- Four of these hold down the ends of a mobile robot's removable deck; 800 a year.
- Datum: the inner face of the hull's end bulkhead (5 mm steel) and the underside of the deck.
- The bulkhead's top edge lies 2.7 below the deck. A foam seal runs along it and reaches 1 mm inward past the inner face.
- An M4 screw comes down through the 2 mm deck, 12 in from the bulkhead's inner face. Its tip ends 5 below the deck.
- Load: if someone lifts one end of the 55 kg robot by its deck, two lugs share 270 N.
- The deck comes off for service, so the thread is used again and again.
- The hull is welded and then powder coated.

The screw needs a thread under the deck and a path into the bulkhead, so a small angle does the job: 4 mm S355, laser-cut, folded once and welded to the bulkhead's inner face. Both legs are 20 long and the piece is 20 wide.

Its top lies against the deck's underside. The outer bend radius of 8 falls away toward the bulkhead, so the lug doesn't touch the foam seal that reaches 1 mm inward.

Thickness is set by the thread. 4 mm gives M4 one diameter of engagement in steel, and the screw's tip just passes through. Lifting puts 135 N on each lug, 12 from the bulkhead: 135 × 12 / 53.3 mm³ = 30 MPa. The hole is tapped after welding, so heat can't distort the thread, and plugged while the hull is powder coated, because powder in the thread would stop the screw.

CAD program (build123d, mm):

```python
"""Deck lug. An angle on the inner face of a bulkhead, which is x = 0; its top lies under the deck."""

import math
from build123d import *

PLATE = 4
HULL_X = 358
DECK_SCREW, LUG_W, LUG_L = (346, 58), 20, 20


def outline(points, plane=Plane.XY):
    """A face through (u, v) or (u, v, corner radius) points."""
    face = Face(Wire.make_polygon([Vector(*p[:2]) for p in points]))
    for p in points:
        if len(p) > 2:
            face = face.fillet_2d(p[2], [min(face.vertices(), key=lambda v: math.dist((v.X, v.Y), p[:2]))])
    return plane.from_local_coords(face if face.normal_at().Z > 0 else -face)


with BuildPart() as lug:
    extrude(outline([(0, 0, 2 * PLATE), (-LUG_L, 0), (-LUG_L, -PLATE), (-PLATE, -PLATE, PLATE), (-PLATE, -LUG_L), (0, -LUG_L)], Plane.XZ), LUG_W / 2, both=True)
    with Locations((DECK_SCREW[0] - HULL_X, 0)):
        Hole(2)  # tapped M4

result = lug.part
```
